This part is the turning face of a leg joint in a walking robot. It joins the gear's planet carrier to the limb.

Positions are measured inward from the face on which the limb is bolted.

- Output bearing: inner ring with a 40 mm bore, from 5.5 to 15.5 mm. It must be clamped axially.
- Steel planet carrier: its face is at 15.5 mm. It has four M6 threads on a 28 mm circle, at 45 degrees, and two 5 mm dowels on the same circle, at 0 and 180 degrees. The dowels reach 4 mm past the limb face. The screws come from the limb's side.
- A lip seal for a 45 mm shaft touches between 3.3 and 4.1 mm. Its lip is 44.6 mm wide when free, and it is already in place when this part is pushed in from the limb's side.
- A 10 mm cable tube must be held in it, on the axis.
- Torque: 99 N m at peak, in both directions.
- Grease inside, indoor dust outside.
- Yearly need: 900. Low weight matters, as the joints ride on the legs.

Friction under the four M6 screws, at 9.5 kN each, carries 4 × 9,500 × 0.12 × 0.014 = 64 of the 99 N m. The dowels take the rest: 35 / 0.028 = 1,250 N on each. They reach only 4 mm into the limb, where that is 63 MPa, which 7075 aluminium takes easily. The piece weighs about 48 g; in steel it would be 135 g.

It is turned from bar, so that seal track, bearing seat and tube bore share one axis. The holes are then drilled and reamed on the mill.

- The 45 mm rim is the seal's track. Behind it a shoulder 2 mm wide bears on the bearing's inner ring.
- The seat is 40.03 mm, a light press in the ring.
- The length is 15.35 mm, 0.15 mm short of the carrier. The M6 screws therefore pull the ring tight between shoulder and carrier, instead of closing on the flange.
- Screw holes are 6.6 mm; dowel holes are 4.98 mm, to grip.
- The centre bore is 10.06 mm, which leaves a film for the adhesive.

The seal runs on black anodising; its wear is to be tested.

The rim's rear edge, at 5.5 mm, goes through the seal first, and a sharp 45 mm corner there can cut the 44.6 mm lip. That edge therefore has a smooth 0.5 mm chamfer, like the front one, and enters the lip at 44 mm; the track still runs to 5 mm, and the lip needs it only to 4.1 mm.

The model, in FreeCAD:

```python
"""Large output flange."""

import FreeCAD as App
import Part
from FreeCAD import Vector
import math

CLEAR = {2: 2.4, 2.5: 2.9, 3: 3.4, 4: 4.5, 5: 5.5, 6: 6.6}
PRESS = 0.03
BOND = 0.06
LIP = 5.5
screw, screw_r, dowel = 6, 14, 5  # output screws
hub, bore, width = 45, 40, 10  # lip seal; crossed roller bearing
tube = 10
race_end = LIP + width
DRAW = 0.15  # the gap between gear case and motor case, and between output flange and carrier, so that the screws clamp the bearing's rings


def turned(points):
    """A turned piece, from its section (diameter, height)."""
    section = [Vector(d / 2, 0, z) for d, z in points]
    face = Part.Face(Part.makePolygon(section + section[:1]))
    return face.revolve(Vector(0, 0, 0), Vector(0, 0, 1), 360)


end = race_end - DRAW
flange = turned([(tube + BOND, 0), (hub - 1, 0), (hub, -0.5), (hub, 0.5 - LIP), (hub - 1, -LIP), (bore + PRESS, -LIP), (bore + PRESS, 0.4 - end), (bore - 0.8, -end), (tube + BOND, -end)])  # the rim's rear chamfer spares the seal's lip

holes = [(CLEAR[screw] / 2, angle) for angle in (45, 135, 225, 315)]
holes += [((dowel - 0.02) / 2, angle) for angle in (0, 180)]
for radius, angle in holes:
    a = math.radians(angle)
    base = Vector(screw_r * math.cos(a), screw_r * math.sin(a), -end - 1)
    flange = flange.cut(Part.makeCylinder(radius, end + 2, base))

result = flange
Part.show(result)
```
